An unmanned helicopter stands on spring legs in pairs. This crosspiece joins a left and a right leg to the frame; all heights are from its leg face.

1. The side plates are 60 mm apart inside. Each has two M3 screw holes at 19 mm height, 6 mm fore and aft of the middle, with screws reaching 6 mm in.
2. The legs lie flat under the piece. Their M4 screws stand on the middle line, 9 and 23 mm either side of the centre, and reach 8 mm in.
3. In the hardest landing each skid pushes up with 590 N, 168 mm from the centre.
4. Legs are replaced in the field, so the threads must bear repeated use.
5. 80 pieces a year.

The load is mainly bending. Each leg pries about the beam's end with 590 N × 138 mm = 81 N m, and the two ends bend the beam against each other.

A solid block, 22 mm wide and 24 mm high, takes this easily. Across the M4 threads, counted as an 18 mm width, the stress is 81 N m / 1,728 mm³ = 47 MPa. That suits 6061, milled from plate with its end holes made in a jig.

The inner leg screw pulls hardest, about 3.5 kN. So the M4 threads are 11 mm deep, and the screws use 8 mm of them, twice their diameter.

The height also keeps the threads apart. The M4 core holes end 13 mm up, while the M3 threads from the sides start at 17.5 mm, so neither cuts the other.

The model, in OpenSCAD:

```openscad
// Leg beam.

$fn = 96;

SIDES = [-1, 1];
PITCH = [[2, 0.4], [2.5, 0.45], [3, 0.5], [4, 0.7], [5, 0.8], [6, 1]];
FRAME_IN = 30;
LEG_W = 23;
LEG_SCREW_Y = [9, 23];
BEAM_H = 24;
BEAM_SCREWS = [for (dx = [-6, 6]) [dx, 19]];
eps = 0.01;

module drill(d, depth) {
    translate([0, 0, -eps])
        cylinder(d = d, h = depth + eps);
}

// Blind thread, with the core hole three pitches deeper.
module tap(d, depth) {
    pitch = lookup(d, PITCH);
    drill(d, depth);
    drill(d - pitch, depth + 3 * pitch);
}

// Threads at (x, z) in both faces that lie against the side plates.
module tap_sides(points, d = 3, depth = 8, half = FRAME_IN) {
    for (side = SIDES, p = points)
        translate([p[0], side * half, p[1]])
            rotate([side * 90, 0, 0])
                tap(d, depth);
}

difference() {
    translate([-(LEG_W - 1) / 2, -FRAME_IN, 0])
        cube([LEG_W - 1, 2 * FRAME_IN, BEAM_H]);
    for (y = LEG_SCREW_Y, side = SIDES)
        translate([0, side * y, 0])
            tap(4, 11);
    tap_sides(BEAM_SCREWS);
}
```
